A servo motor sits sunk in the round elbow of a robot arm, and its open end must be shut against cardboard dust and knocks. The elbow's flat rim is 199 mm across outside and 176 mm inside, with six M4 threads on a 188 mm circle. From that rim, the motor's 76 mm encoder stands out 46 mm on the axis; its plug, 19 mm thick and 15 over its last 10 mm, lies radially with its centre 10 mm out and ends 64 mm from the axis. A bought rubber grommet of 75 mm bore closes round the encoder and needs an 84 mm hole in a 4 mm wall. The number needed is 1,000 a year.

Covering the whole encoder would take a cap of some 50 mm. With the grommet the cap can stop short and let the encoder's end stand out, so it is only 26 mm high.

The plug sets that height. It reaches 19.5 mm from the rim, and the inside of the crown there lies about 21 mm out, so it clears the metal by little more than a millimetre. The grommet's inner lip comes closer: 1.5 mm thick and 92 mm across, it lies over the plug about 20 mm from the rim, and leaves it only some 0.5 mm. The lip is soft rubber, so a light touch there does no harm.

It is gravity die cast in A356, rim up, with 2.5 mm of stock on the rim. At 1,000 a year a simple die pays, and a dished shape with a thick rim would be slow to mill. The crown is about 4 mm thick, as the grommet needs, and the rim 11.6 mm, which leaves over 3 mm on each side of the 4.5 mm screw holes. The screws sit in recesses open to the outside, on 8 mm of metal, so short M4 screws do. The outer edge is well rounded for the hand.

The part in CadQuery (millimetres):

```python
"""J3 motor cover."""

import math
import cadquery as cq

DRAFT = 2
ALU_STOCK = 2.5
CLEAR = {3: 3.4, 4: 4.5, 5: 5.5, 6: 6.6, 8: 9, 10: 11, 12: 13.5, 16: 18}  # ISO 273
SINK = {3: 6.5, 4: 8, 5: 10, 6: 11}  # counterbores, DIN 974
GROMMET_HOLE = 84  # grips the J3 encoder, and shuts the elbow
BARREL_R = 102
BARREL_LEFT = 68
BARREL_ROOM = 88
CAP_HIGH, CAP_BOLTS, CAP_GRIP, COVER_WALL = 26, (188, 6, 30), 8, 4  # bolts: circle, count, start angle
REAR_COVER_LONG = 50


def lean(depth):
    return abs(depth) * math.tan(math.radians(DRAFT))


def scallops(bolts, size, grip):
    """A cover's screw holes, each under a recess that is open to the rim."""
    diameter, count, start = bolts
    span = 2 * SINK[size]
    recesses = (
        cq.Workplane("XY", origin=(0, 0, grip))
        .polarArray(diameter / 2 + span / 2, start, 360, count)
        .slot2D(span + SINK[size], SINK[size])
        .extrude(REAR_COVER_LONG)
    )
    holes = (
        cq.Workplane("XY")
        .polarArray(diameter / 2, start, 360, count)
        .circle(CLEAR[size] / 2)
        .extrude(grip)
    )
    return recesses.union(holes)


def j3_cap_casting():
    r, top = BARREL_R - lean(BARREL_LEFT), CAP_HIGH
    outer = (r - 1, top - 3)
    inner = (BARREL_ROOM - 1, top - 3 - COVER_WALL)
    profile = (
        cq.Sketch()
        .polygon([
            (0, top + 2),
            outer,
            (r, -ALU_STOCK),
            (BARREL_ROOM, -ALU_STOCK),
            inner,
            (0, top + 2 - COVER_WALL),
            (0, top + 2),
        ])
        .vertices(cq.selectors.NearestToPointSelector((*outer, 0)))
        .fillet(18)
        .reset()
        .vertices(cq.selectors.NearestToPointSelector((*inner, 0)))
        .fillet(9)
        .reset()
    )
    return cq.Workplane("XZ").placeSketch(profile).revolve(360, (0, 0, 0), (0, 1, 0))


below = cq.Workplane("XY").circle(2 * BARREL_R).extrude(-4 * ALU_STOCK)
bore = cq.Workplane("XY").circle(GROMMET_HOLE / 2).extrude(CAP_HIGH + 4)

result = (
    j3_cap_casting()
    .cut(below)
    .cut(bore)
    .cut(scallops(CAP_BOLTS, 4, CAP_GRIP))
)
```
